- Catches shaved ice under the outlet of a countertop machine, and is then carried to the counter.
- Capacity: at least 0.6 litre.
- Stands loose on a flat plastic deck, centred by a ring 1.5 mm high with an inner radius of 53.5 mm and an outer one of 55.5 mm.
- Measured from the ring's centre, the housing's front is 115 mm behind. The outlet's lowest edge is 62 mm above the deck, and the bowl must slide out forward beneath it.
- Snow leaves the outlet up to 90 mm from the centre and moves inward about 3 mm for each 10 mm it falls.
- Wet, cold, washed daily, handled with bare hands; food contact.
- 30,000 a year.

Daily washing and food contact suit stainless 304. A sheet of 0.5 mm is drawn from a round blank, trimmed and polished, and the rim is then rolled under, which hides the cut edge from the hands and stiffens it.

The bowl is 46.5 mm high, so it passes under the outlet with about 15 mm to spare. Above the bottom's curve the wall slopes from radius 70 to 85, which holds about 0.7 litre and puts the landing point of the snow inside the wall. Above that the rim flares to 197 mm across, still 16 mm clear of the housing.

The bottom is flat to radius 44 and then curves up at radius 30. That generous curve helps the draw, and it rests just inside the ring, so the bowl centres itself.

The part in OpenSCAD (millimetres):

```openscad
// Bowl. With flat, the rim runs on straight so far, as it does before it is rolled.

$fn = 360;
ARC_STEPS = 24;  // facets of each arc in the profile
eps = 0.01;

BOWL_T = 0.5;
BOWL_WALL = [[0, 0], [62, 0], [85, 43], [95, 46], [97, 46]];  // r, z of the underside
BOWL_RADII = [30, 3, 4];
CURL_R = 1.2;  // the rim is rolled under: inner radius, angle
CURL = 300;
flat = 0;

rim_r = BOWL_WALL[len(BOWL_WALL) - 1][0];
rim_z = BOWL_WALL[len(BOWL_WALL) - 1][1];

function reverse(points) = [for (i = [len(points) - 1 : -1 : 0]) points[i]];

function heading(from, to) = atan2(to[1] - from[1], to[0] - from[0]);

function arc(centre, radius, from, to) = [
    for (i = [0 : ARC_STEPS])
        let (a = from + (to - from) * i / ARC_STEPS)
        centre + radius * [cos(a), sin(a)]
];

// Points of a rounded corner, at height t above the underside, square to the wall.
function bend(before, corner, after, radius, t) =
    let (
        a = heading(before, corner),
        b = heading(corner, after),
        side = sign(b - a),  // 1 where the wall turns up, -1 where it turns down
        to_centre = (a + b) / 2 + 90 * side,
        centre = corner + radius / cos((b - a) / 2) * [cos(to_centre), sin(to_centre)]
    )
    arc(centre, radius - side * t, a - 90 * side, b - 90 * side);

// One side of the wall, from the axis to the rim.
function wall_side(t) = [
    BOWL_WALL[0] + [0, t],
    for (i = [0 : len(BOWL_RADII) - 1])
        each bend(BOWL_WALL[i], BOWL_WALL[i + 1], BOWL_WALL[i + 2], BOWL_RADII[i], t),
    [rim_r, rim_z + t]
];

module wall() {
    polygon(concat(wall_side(0), reverse(wall_side(BOWL_T))));
}

// Points of the rolled rim, from its start to its end.
function curl_points(radius) = arc([rim_r, rim_z - CURL_R], radius, 90, 90 - CURL);

module rim() {
    if (flat > 0)
        translate([rim_r - eps, rim_z])
            square([flat + eps, BOWL_T]);
    else
        polygon(concat(
            [[rim_r - eps, rim_z]],
            curl_points(CURL_R),
            reverse(curl_points(CURL_R + BOWL_T)),
            [[rim_r - eps, rim_z + BOWL_T]]
        ));
}

rotate_extrude()
    union() {
        wall();
        rim();
    }
```
